Outer face of a cabinet door on a hospital robot. There are two doors, and one part should fit both: 400 a year. Positions are from the cabinet's centre, heights from the floor.

The fixed shell beside the door ends at x 287.5; the other door mirrors this one about x 0. Above, the top tray's rim is at 790; below, the base's shoulder ends at 379. The surface must run on from the shell's: upright and 270 in front of centre down to a height of 470, then curving inward on a 106 radius.

The door turns 110° outward on an upright pin at x 268, 259 in front of centre. An inner metal pan carries the skin on four 28 mm feet at x 46 and 216, heights 510 and 726; their depth follows your wall. It gets knocked by trolleys and wiped daily.

The metal pan carries the door, so this piece only has to look right, take knocks and clear its neighbours. It is 3 mm ABS, vacuum formed over a raised tool, trimmed and painted. The inner face lies on the tool and comes out true, which suits the four feet that are fixed to it.

It spans x 3.5 to 282.5, 279 wide, and heights 383 to 788. The 5 mm gap at the hinge side comes from the swing. The outer corner turns on an 18.2 radius about the pin, and the shell starts 19.5 to the side of the pin, so at least 1.3 remains. In the middle the two doors stand 7 apart.

The section is constant over the width: upright, then the 106 radius, which brings the foot in by 45. There are no side returns, so the piece leaves the tool freely and the same part fits left and right.

CAD program (CadQuery, mm):

```python
"""Door skin, drawn about its own middle, x = 0; on the cabinet it stands 143 to the right or left. The front faces -y, and z is the height from the floor."""

import math
import cadquery as cq

WALL = 3  # all formed covers
SEAM = 1
WAIST_Z = 380
CAB_W = 540
TUCK_Z, TUCK = 470, 50  # the cabinet rounds under from this height, by so much
TUCK_R = ((TUCK_Z - WAIST_Z) ** 2 + TUCK**2) / (2 * TUCK)
TRAY_Z = 800
TRAY_H = 10
SHELL_TOP = TRAY_Z - TRAY_H - SEAM
DOOR_SEAM_X, DOOR_GAP, MID_GAP, DOOR_Z = 285, 5, 7, 383


def tuck_point(inset, z):
    """The point (y, z) on the cabinet's rounded front foot, inset from its outside."""
    reach = CAB_W / 2 - TUCK_R + math.sqrt((TUCK_R - inset) ** 2 - (TUCK_Z - z) ** 2)
    return (-reach, z)


width = DOOR_SEAM_X - (DOOR_GAP + MID_GAP) / 2
top = SHELL_TOP - SEAM
middle = (DOOR_Z + TUCK_Z) / 2

result = (
    cq.Workplane("YZ")
    .moveTo(*tuck_point(0, DOOR_Z))
    .threePointArc(tuck_point(0, middle), tuck_point(0, TUCK_Z))
    .lineTo(-CAB_W / 2, top)
    .lineTo(-CAB_W / 2 + WALL, top)
    .lineTo(*tuck_point(WALL, TUCK_Z))
    .threePointArc(tuck_point(WALL, middle), tuck_point(WALL, DOOR_Z))
    .close()
    .extrude(width / 2, both=True)
)
```
